In the light wooden face of a cribbage board, small dark pieces pick out the middle lane, each carrying one group of five peg holes in line. Each lies in a window of 24.4 x 6.8 mm, flush with a face 0.6 mm thick, on a flat core that is drilled together with it after gluing; the holes are 2.55 mm across, the peg heads above them 4.6 mm. The board is handled daily indoors, and 21,000 pieces a year are needed.

The piece must fill its window, contrast with it and survive the drill. I take mahogany veneer 0.6 mm thick, the same as the face. The laser cuts it to 24.2 x 6.6 mm, which leaves a 0.1 mm glue gap all round and needs no die.

The hole pitch is squeezed from both sides. Heads of 4.6 mm need more than 4.6 mm between centres. At 5 mm pitch the wood left at each end would be only 0.8 mm, and it could break out under the drill. A pitch of 4.8 mm keeps the heads 0.2 mm apart and leaves (24.2 - 19.2 - 2.55) / 2 = 1.2 mm at the ends. Along the sides 2 mm remains.

The part in CadQuery (millimetres):

```python
"""Straight inlay."""

import cadquery as cq

VENEER_T = 0.6
GLUE_GAP = 0.1  # a side
HOLE_D = 2.55
GROUP = 5
GROUP_PITCH = 28.4
LANE_W = 6.8
INLAY_PITCH = 4.8
BRIDGE = 4  # maple between two inlays

result = (
    cq.Workplane("XY")
    .rect(GROUP_PITCH - BRIDGE - 2 * GLUE_GAP, LANE_W - 2 * GLUE_GAP)
    .extrude(VENEER_T)
    .faces(">Z")
    .workplane(origin=(0, 0, VENEER_T))
    .rarray(INLAY_PITCH, 1, GROUP, 1)
    .hole(HOLE_D)
)
```
